This is the outer right wall of a robot's gearbox, through which pupils should see the gears. Datum: the output shaft's axis at mid-width; x rearward, z up, y outward.

- Brass eyelets, 4.2 mm across and 1.9 mm long, with a flange 5.6 mm across and 0.3 mm thick on the wall's inner face, carry the output shaft at x 0 and a loose 3.5 mm gear pin at x 12, which ends at y 25.2. The gear train reaches y 22.1. A held wheel puts about 20 N on the output eyelet.
- The middle section's posts end at y 15, at x -11 and 22, z ±10, with 2.5 mm pilots for 2.9 mm screws.
- Motor: axis at y 8.1, front face at x 26.5, end cap's rear at x 51.5. It is 20.1 mm round, 15.1 mm over its flats, with a 6.1 mm front boss. The middle section holds its inner half.
- The deck lies on z 14.5; its 2.9 mm screw comes down at x -3, y 27.
- A turning sleeve starts at y 26.8.

Greased, indoors; 20,000 a year.

Clear polycarbonate shows the gears and is tough enough for screws; moulding suits the volume. Many greases crack it where it is strained, as round screws and eyelets, so the gears need one that its maker clears for polycarbonate. The wall is 1.5 mm thick, from y 22.5 to 24, so it clears the gear train by 0.4 mm; the eyelets' flanges take 0.3 mm of that and leave 0.1 mm.

Bosses run out to y 26.5, short of the sleeve. The eyelets press into 4.17 mm bores. Behind its eyelet the gear pin's bore shrinks to 2.5 mm, so the 3.5 mm pin cannot walk out.

Three posts take screws, and the fourth ends in a 2.2 mm peg that locates the wall on the middle section. The deck's screw has a 2.5 mm pilot, because polycarbonate cracks round a tighter one.

Behind the gears a thin bulkhead holds half of the motor's front boss, and a half cradle holds the can. A tab 7 mm wide and 1.2 mm thick hooks 0.6 mm behind the end cap. Bent aside over its 13 mm, it strains by 1.5 x 1.2 x 0.6 / 13² = 0.6 %, and the motor comes out once the gearbox is off the deck, whose rear rim hangs 0.55 mm into its way.

CAD program (FreeCAD, mm):

```python
"""Right case: the left one, mirrored. From the output shaft's axis at mid-width, x is rearward, y up and -z outward."""

import math
import FreeCAD as App
import Part
from FreeCAD import Vector

DRAFT = 1
FINE_DRAFT = 0.6
WALL, THIN_WALL = 1.6, 1.2
EYELET_PRESS = 0.03
PLAY = 0.2
LEAD_IN = 0.3
SCREW_CLEAR = 3.2
PC_PILOT = 2.5  # pilot for 2.9 mm screws in polycarbonate, which cracks round a tighter one
BOSS_D = 6
AXLE_Z = 27.5
DECK_Z = 45
DECK_UNDER = -3
MODULE = 0.5
PINION_TEETH = 12
GEAR_TEETH = 36
GEAR_SHAFT_X = MODULE * (PINION_TEETH + GEAR_TEETH) / 2
GEAR_SHAFT_D = 3.5
EYELET_D = 4.2
CASE_FRONT = -14.5
CASE_H = 27
CASE_INNER = 22.5
CASE_OUTER = 24
CASE_POSTS, CASE_JOINT, CASE_BOSS, CASE_BOSS_TOP = ((-11, -10), (22, -10), (22, 10), (-11, 10)), 15, 7, 26.5
CASE_LUG_X, CASE_LUG_Y, CASE_LUG_H, CASE_RIB_X = -3, 27, 8, 16.5
CRADLE_END, BULKHEAD, TAB_W, BARB = 38.5, 1.4, 7, 0.7
MOTOR_X, MOTOR_Y, MOTOR_PLAY, NOSE_PLAY = 26.5, 8.1, 0.1, 0.03
MOTOR_D, MOTOR_FLATS, MOTOR_CAN, MOTOR_CAP, MOTOR_BOSS = 20.1, 15.1, 20, 5, 6.1  # 130-size motor


def wall_outline(z, inset):
    """The wall's rounded outline at height z, moved inward by inset."""
    left, right = CASE_FRONT + inset, MOTOR_X - inset
    bottom, top = -CASE_H / 2 + inset, CASE_TOP - inset
    big, small = 3 - inset, 1 - inset
    corners = []
    for x, y, r, start in (
        (left + big, bottom + big, big, 180),
        (right - big, bottom + big, big, 270),
        (right - small, top - small, small, 0),
        (left + small, top - small, small, 90),
    ):
        angles = [math.radians(start + turn) for turn in (0, 45, 90)]
        corners.append([Vector(x + r * math.cos(a), y + r * math.sin(a), z) for a in angles])
    edges = []
    for corner, following in zip(corners, corners[1:] + corners[:1]):
        edges += [Part.Arc(*corner).toShape(), Part.makeLine(corner[2], following[0])]
    return Part.Wire(edges)


def drafted(x, y, length, width, root, tip, draft=DRAFT):
    """A block centred on (x, y) that narrows from root to tip."""
    inset = abs(tip - root) * math.tan(math.radians(draft))
    (low, a), (high, b) = sorted([(root, 0), (tip, inset)])
    wedge = Part.makeWedge(
        x - length / 2 + a, low, -y - width / 2 + a, -y - width / 2 + b, x - length / 2 + b,
        x + length / 2 - a, high, -y + width / 2 - a, -y + width / 2 - b, x + length / 2 - b,
    )
    return wedge.rotated(Vector(0, 0, 0), Vector(1, 0, 0), 90)


def upright(points, width):
    """Extrudes a profile of points (x, z) to a width centred on y = 0."""
    corners = [Vector(x, -width / 2, z) for x, z in points]
    return Part.Face(Part.makePolygon(corners + corners[:1])).extrude(Vector(0, width, 0))


def bosses(places, d, root, tip, draft=DRAFT):
    """Round bosses or cored holes along z that narrow from root to tip."""
    tip_r = d / 2 - abs(tip - root) * math.tan(math.radians(draft))
    (low, r1), (high, r2) = sorted([(root, d / 2), (tip, tip_r)])
    return [Part.makeCone(r1, r2, high - low, Vector(x, y, low)) for x, y in places]


def peg(start, way, d, length):
    """Straight peg with a lead-in at the tip."""
    shank = Part.makeCylinder(d / 2, length - LEAD_IN, start, way)
    return shank.fuse(Part.makeCone(d / 2, d / 2 - LEAD_IN, LEAD_IN, start + way * (length - LEAD_IN), way))


def bore(mouth, way, d, depth):
    """Hole with a lead-in at the mouth."""
    lead_in = Part.makeCone(d / 2 + LEAD_IN, d / 2, LEAD_IN, mouth, way)
    return lead_in.fuse(Part.makeCylinder(d / 2, depth - LEAD_IN, mouth + way * LEAD_IN, way))


UP = Vector(0, 0, 1)
DOWN = Vector(0, 0, -1)
SHAFTS = [(0, 0), (GEAR_SHAFT_X, 0)]
CASE_TOP = DECK_Z + DECK_UNDER - AXLE_Z
CRADLE_H = 23.4
CRADLE_SIDE = MOTOR_Y + MOTOR_FLATS / 2 + MOTOR_PLAY
CASE_PILOT = Vector(CASE_LUG_X, CASE_TOP, CASE_LUG_Y)


def motor_room():
    """Half the pocket of a motor. The motor rests on its front boss and on a saddle at the rear."""
    length = CRADLE_END - MOTOR_X - WALL
    relief = drafted(MOTOR_X - 0.15 + length / 2, 0, length, MOTOR_D + 0.4, MOTOR_Y, CRADLE_SIDE)
    floor_edges = [e for e in relief.Edges if e.CenterOfMass.z > CRADLE_SIDE - 0.01 and abs(e.CenterOfMass.y) > 1]
    relief = relief.makeFillet(WALL / 2, floor_edges)

    axis = Vector(MOTOR_X, 0, MOTOR_Y)
    flats = MOTOR_FLATS + 2 * MOTOR_PLAY
    motor = Part.makeCylinder(MOTOR_D / 2 + MOTOR_PLAY, CRADLE_END - MOTOR_X, axis, Vector(1, 0, 0))
    motor = motor.common(Part.makeBox(CRADLE_END - MOTOR_X, 2 * MOTOR_D, flats, axis - Vector(0, MOTOR_D, flats / 2)))
    nose = Part.makeCylinder(MOTOR_BOSS / 2 + NOSE_PLAY, 4, axis, Vector(-1, 0, 0))
    return [relief, motor, nose]


def post_ties():
    """Webs from the rear posts to the wall in front of the motors."""
    ties = []
    for x, y in CASE_POSTS[1:3]:
        start, end = x + 1.8, MOTOR_X - 1
        ties.append(drafted((start + end) / 2, y, end - start, 3.4, CASE_INNER, CASE_JOINT, FINE_DRAFT))
    return ties


def make_left_case():
    seam, strip = (CASE_INNER + CASE_OUTER) / 2, CRADLE_SIDE + WALL / 2
    catch = MOTOR_X + MOTOR_CAN + MOTOR_CAP + PLAY

    inset = (CASE_OUTER - seam) * math.tan(math.radians(DRAFT))
    wall = Part.makeLoft([wall_outline(CASE_INNER, inset), wall_outline(seam, 0), wall_outline(CASE_OUTER, inset)], True, True)
    ribs = [
        drafted(CASE_RIB_X, 0, THIN_WALL, CASE_H - 0.2, CASE_OUTER, CASE_OUTER + 1.5),
        drafted((CASE_RIB_X + CASE_POSTS[0][0]) / 2 + 1.8, THIN_WALL / 2 + 0.1 - CASE_H / 2,
                CASE_RIB_X - CASE_POSTS[0][0] - 3.6, THIN_WALL, CASE_OUTER, CASE_OUTER + 1.5),
    ]
    case = wall.fuse(ribs).removeSplitter()

    bulkhead = drafted(MOTOR_X - BULKHEAD / 2, 0, BULKHEAD + 0.2, CRADLE_H, CASE_INNER, MOTOR_Y, FINE_DRAFT)
    step = upright([(MOTOR_X - 0.5, strip), (MOTOR_X + 0.6, strip), (MOTOR_X + 0.15, seam), (MOTOR_X - 0.5, seam)], CRADLE_H)
    case = case.fuse(bulkhead).fuse(step).fuse(post_ties()).removeSplitter()

    cradle = [
        drafted((MOTOR_X - 1 + CRADLE_END) / 2, 0, CRADLE_END - MOTOR_X + 1, CRADLE_H, strip, end)
        for end in (strip + WALL / 2, MOTOR_Y)
    ]
    case = case.fuse(cradle).removeSplitter()
    for room in motor_room():
        case = case.cut(room)
    case = case.removeSplitter()

    # it catches behind the motor's end cap; bent aside, it lets the motor out
    tab = upright([(CRADLE_END - 1, CRADLE_SIDE), (catch, CRADLE_SIDE), (catch, CRADLE_SIDE - BARB), (catch + 0.5, CRADLE_SIDE - BARB),
                   (catch + 2.6, CRADLE_SIDE + 0.4), (catch + 2.6, CRADLE_SIDE + THIN_WALL), (CRADLE_END - 1, CRADLE_SIDE + THIN_WALL)], TAB_W)
    case = case.fuse(tab).removeSplitter()
    case = case.fuse(bosses(CASE_POSTS, BOSS_D - 0.1, CASE_INNER, CASE_JOINT))
    case = case.fuse(bosses(SHAFTS, CASE_BOSS, CASE_OUTER, CASE_BOSS_TOP))

    lug_top = CASE_LUG_Y + BOSS_D / 2
    lug = drafted(CASE_LUG_X, CASE_TOP - CASE_LUG_H / 2, BOSS_D, CASE_LUG_H, CASE_OUTER, lug_top, FINE_DRAFT)
    lug_edges = [e for e in lug.Edges if e.CenterOfMass.z > lug_top - 0.01 and abs(e.CenterOfMass.x - CASE_LUG_X) > 1]
    case = case.fuse(lug.makeChamfer(1.4, lug_edges))
    case = case.fuse(peg(Vector(*CASE_POSTS[3], CASE_JOINT), DOWN, PC_PILOT - 0.3, 3)).removeSplitter()

    cuts = [bore(CASE_PILOT, Vector(0, -1, 0), PC_PILOT, CASE_LUG_H + 0.1)]
    cuts += bosses(CASE_POSTS[3:], SCREW_CLEAR, CASE_OUTER, CASE_JOINT + WALL)
    cuts += bosses(CASE_POSTS[:3], SCREW_CLEAR + 0.15, CASE_JOINT, CASE_OUTER, FINE_DRAFT)
    for place, depth in zip(SHAFTS, (CASE_BOSS_TOP - CASE_INNER, 3)):
        cuts.append(bore(Vector(*place, CASE_INNER), UP, EYELET_D - EYELET_PRESS, depth))
    cuts.append(Part.makeCylinder((GEAR_SHAFT_D - 1) / 2, CASE_BOSS_TOP - CASE_OUTER, Vector(*SHAFTS[1], CASE_OUTER)))
    for tool in cuts:
        case = case.cut(tool)
    return case.removeSplitter()


result = make_left_case().mirror(Vector(0, 0, 0), Vector(0, 0, 1))
Part.show(result)
```
